- Job: back the edge of a service opening in the side of an engine bay, and give a flush, removable hatch something to seat on and fasten to.
- Datum: the opening's middle, seen from the side. The opening is 176 mm long and 168 high, with 20 mm corners, in a curved plastic wall 3.2 mm thick. The hatch has the same thickness.
- The frame is bonded to the wall's inside, which turns under into the belly toward the opening's foot.
- Room: a heat shield stands 99 mm ahead of the middle, a ring frame 100 mm behind.
- A hand with a plug spanner needs at least 120 × 110 mm clear.
- The fin stands above, so the cut wall needs its stiffness back. Engine vibration, warm oily air.
- Yearly need: 12.

The frame has to follow a wall that curves both ways, and only a dozen are made. Printing PA12 gives that shape without a mould, and the same piece can hold threaded inserts.

It laps 8 mm behind the wall all round for the bond and reaches 17 mm into the opening as the hatch's seat. That leaves 142 × 134 mm clear for the spanner. At 192 mm long it stays about 4 mm short of both the heat shield and the ring frame.

The 8 mm thickness stiffens the cut edge and leaves depth for ten M3 inserts in 4 mm holes. They sit 7 mm inside the opening's edge, spread over all four sides so that the hatch can't drum. Near the foot, where the wall turns under, the frame is cut off square, because it would otherwise run out in a feather edge.

The part in CadQuery (millimetres):

```python
"""Engine hatch frame. Bonded inside the opening's edge, which it stiffens under the fin.

x runs aft from the aircraft's nose, y to starboard, z up from the runway. The opening's middle is at x = 2344, z = 484, on the starboard side.
"""

import math
import cadquery as cq

BOND = 0.12  # glue line
LINES = [(13, 0, 369, 369), (13, 26, 339, 401), (53, 55, 331, 447), (136, 84, 331, 519), (252, 114, 334, 576), (401, 132, 336, 613),
         (560, 139, 340, 635), (740, 140, 344, 641), (930, 140, 350, 634), (1120, 140, 354, 623), (1350, 140, 358, 616), (1620, 140, 363, 619),
         (1900, 140, 366, 625), (2150, 138, 370, 632), (2330, 134, 371, 633), (2450, 121, 378, 635), (2506, 94, 406, 630), (2535, 64, 441, 618)]
FULL_SIDE, FULL_CROWN, FULL_KEEL, TUMBLEHOME = 0.085, 0.03, 0.064, 0.09
WALL = 3.2
UNDER_SKIN = -WALL - BOND
SHELL_END = 2450  # the wall's rear end, at the ring frame
FIREWALL_X = 2235
ENGINE_HATCH, HATCH_LEDGE, HATCH_LAP, HATCH_FRAME, HATCH_EDGE = (2344, 484, 176, 168, 20), 17, 8, 8, 7  # to starboard, for the plugs, needles and throttle link: x, z, length, height, corner


def solve(f, low, high):
    """Where the rising function f passes zero."""
    for _ in range(26):
        middle = (low + high) / 2
        low, high = (low, middle) if f(middle) > 0 else (middle, high)
    return middle


def hull_point(s, turn, inset=0):
    """A point of the fuselage: s counts the rows, turn runs from the crown down the starboard side."""
    if inset:
        p = cq.Vector(hull_point(s, turn))
        along = cq.Vector(hull_point(s + 1e-4, turn)) - p
        around = cq.Vector(hull_point(s, turn + 1e-4)) - p
        return (p - along.cross(around).normalized() * inset).toTuple()
    k = min(int(s), len(LINES) - 2)
    t, c = s - k, math.cos(turn)
    before, after = ([2 * a - b for a, b in zip(LINES[i], LINES[j])] for i, j in ((0, 1), (-1, -2)))
    rows = [before, *LINES, after][k:k + 4]
    weights = ((1 - t) ** 3, 3 * t ** 3 - 6 * t * t + 4, 3 * (t + t * t - t ** 3) + 1, t ** 3)  # cubic B-spline
    x, half, keel, crown = (sum(w * row[j] for w, row in zip(weights, rows)) / 6 for j in range(4))
    full = (FULL_SIDE * (1 - c * c) + FULL_CROWN * c * (c + 1) / 2 + FULL_KEEL * c * (c - 1) / 2) * math.tanh(x / 250)
    y = half * (math.sin(turn) + full * math.sin(3 * turn)) / (1 - full) * (1 - TUMBLEHOME * c)
    return x, y, (keel + crown) / 2 + (crown - keel) / 2 * (c - full * math.cos(3 * turn)) / (1 - full)


def on_hull(x, z):
    """A plane on the outside with its normal outward: on the starboard side at height z."""
    s = solve(lambda s: hull_point(s, 0)[0] - x, 0, len(LINES) - 1)
    turn = solve(lambda a: z - hull_point(s, a)[2], 0, math.pi)
    point = cq.Vector(hull_point(s, turn))
    normal = point - cq.Vector(hull_point(s, turn, 1))
    return cq.Plane(point, cq.Vector(1, 0, 0) - normal * normal.x, normal)


def hull(inset=0, start=90):
    """The fuselage as one solid, less inset all round; its sections start so many degrees from the crown."""
    rings, steps = [], [0.15, 0.4, 0.7, 1, 1.35, 1.7, *(2 + k / 2 for k in range(2 * len(LINES) - 5))]
    for s in steps:
        points = [hull_point(s, math.radians(start) + k * math.pi / 16, inset) for k in range(32)]
        if s in (steps[0], steps[-1]):
            x = sum(p[0] for p in points) / 32
            points = [(x, y, z) for _, y, z in points]
        edge = cq.Edge.makeSpline([cq.Vector(p) for p in points], periodic=True, parameters=list(range(33)))
        rings.append(cq.Wire.assembleEdges([edge]))
    return cq.Workplane(obj=cq.Solid.makeLoft(rings))


def engine_hatch_outline(grow=0):
    """The hatch's outline, extruded to port."""
    x, z, length, height, corner = ENGINE_HATCH
    return (
        cq.Workplane("XZ", origin=(x, 0, z))
        .rect(length + 2 * grow, height + 2 * grow)
        .extrude(200)
        .edges("|Y")
        .fillet(corner + grow)
    )


def engine_hatch_screws():
    x, z, length, height, _ = ENGINE_HATCH
    along, up = length / 2 - HATCH_EDGE, height / 2 - HATCH_EDGE
    spots = [(x + k * (along - 2 * HATCH_EDGE), z + way * up) for k in (-1, 0, 1) for way in (-1, 1)] + [(x + k * along, z + way * up / 3) for k in (-1, 1) for way in (-1, 1)]
    return [on_hull(x, z) for x, z in spots]


def hull_patch(outline, outer, inner):
    """The port side's wall between two depths, within an outline that is seen from the side."""
    return hull(outer).intersect(outline).cut(hull(inner))


# no feather edge where it runs out on the belly
belly = cq.Workplane(origin=(FIREWALL_X, -92, 300)).box(SHELL_END - FIREWALL_X, 92, 150, centered=False)

# shaped on the port side, then mirrored to starboard
result = (
    hull_patch(engine_hatch_outline(HATCH_LAP), WALL + BOND, WALL + BOND + HATCH_FRAME)
    .cut(engine_hatch_outline(-HATCH_LEDGE))
    .cut(belly)
    .mirror("XZ")
)

# M3 inserts
depth, above = HATCH_FRAME + 1, 2
for place in engine_hatch_screws():
    result = result.cut(
        cq.Workplane(place).workplane(offset=UNDER_SKIN - depth).circle(4 / 2).extrude(depth + above)
    )
```
